A robot track's guide rails and guide blocks must be pressed sideways against milled shoulders and held there against 3.7 kN; one piece should serve all 27 places, or 3,240 a year. Taking the upright side of the rail or block and the face it sits on as datums, the groove beside it is 7 mm deep and 13.5 mm wide at its floor, and its far wall leans away from the rail at 30° from upright; an M6 thread lies in the floor 8 mm from the rail's side. The guide blocks pass over the rails' wedges, 9.5 mm above the face the rail sits on. It must come loose again when a rail is changed, after years with oil and steel dust.

Drawn down by an M6 screw, a wedge turns the screw's pull into side force. Its back is upright against the rail, and its flank has the groove's 30°. With friction of 0.15 on both faces, the side force is about equal to the screw's pull. An M6 tightened to 9 kN thus gives some 9 kN, against the 3.7 kN asked.

The angle is well over twice the friction angle of 8.5°, so the wedge does not jam when the screw is slackened.

The body is 40 mm long, 20 wide and 12 high. Its foot is 14.7 mm wide, so it seats 2 mm above the groove's floor and has travel left to tighten. The screw's head sits in a counterbore 6.5 mm deep. The wedge's top stands 7 mm above the rail's seat, 2.5 mm clear of the passing guide blocks.

C45 bar resists bruising on the narrow contact. It is sawn, the slope is milled with a 60° cutter, and the piece is blackened, as paint would creep under pressure.

CAD program (FreeCAD, mm):

```python
"""Rail wedge. Drawn down the gutter's slope by its screw, it pushes a rail or guide block against its shoulder.
y = 0 is its upright back; z = 0 is its foot, which lies 5 mm deeper in the groove than the face that the rail or block sits on."""

import math
import FreeCAD as App
import Part
from FreeCAD import Vector

CLEAR = {5: 5.5, 6: 6.6, 8: 9, 10: 11, 12: 13.5, 16: 18}
CBORE = {6: (11, 6.5), 10: (18, 11)}
RAIL_W = 45
GUTTER_OUT = -36
GUTTER_Z = 8
WEDGE_ANGLE = 30
WEDGE_L, WEDGE_W, WEDGE_H, WEDGE_Z, WEDGE_Y = 40, 20, 12, 10, -30.5
WEDGE_SLOPE = math.tan(math.radians(WEDGE_ANGLE))
WEDGE_FOOT = -GUTTER_OUT - RAIL_W / 2 + (WEDGE_Z - GUTTER_Z) * WEDGE_SLOPE
WEDGE_SECTION = [(0, 0), (0, WEDGE_H), (-WEDGE_W, WEDGE_H), (-WEDGE_W, (WEDGE_W - WEDGE_FOOT) / WEDGE_SLOPE), (-WEDGE_FOOT, 0)]
WEDGE_HOLE_Y = WEDGE_Y + RAIL_W / 2

points = [Vector(-WEDGE_L / 2, y, z) for y, z in WEDGE_SECTION]
part = Part.Face(Part.makePolygon(points + points[:1])).extrude(Vector(WEDGE_L, 0, 0))

hole = Part.makeCylinder(CLEAR[6] / 2, WEDGE_H + 2, Vector(0, WEDGE_HOLE_Y, -1))
cbore = Part.makeCylinder(CBORE[6][0] / 2, CBORE[6][1] + 1, Vector(0, WEDGE_HOLE_Y, WEDGE_H - CBORE[6][1]))

result = part.cut(hole).cut(cbore)
Part.show(result)
```
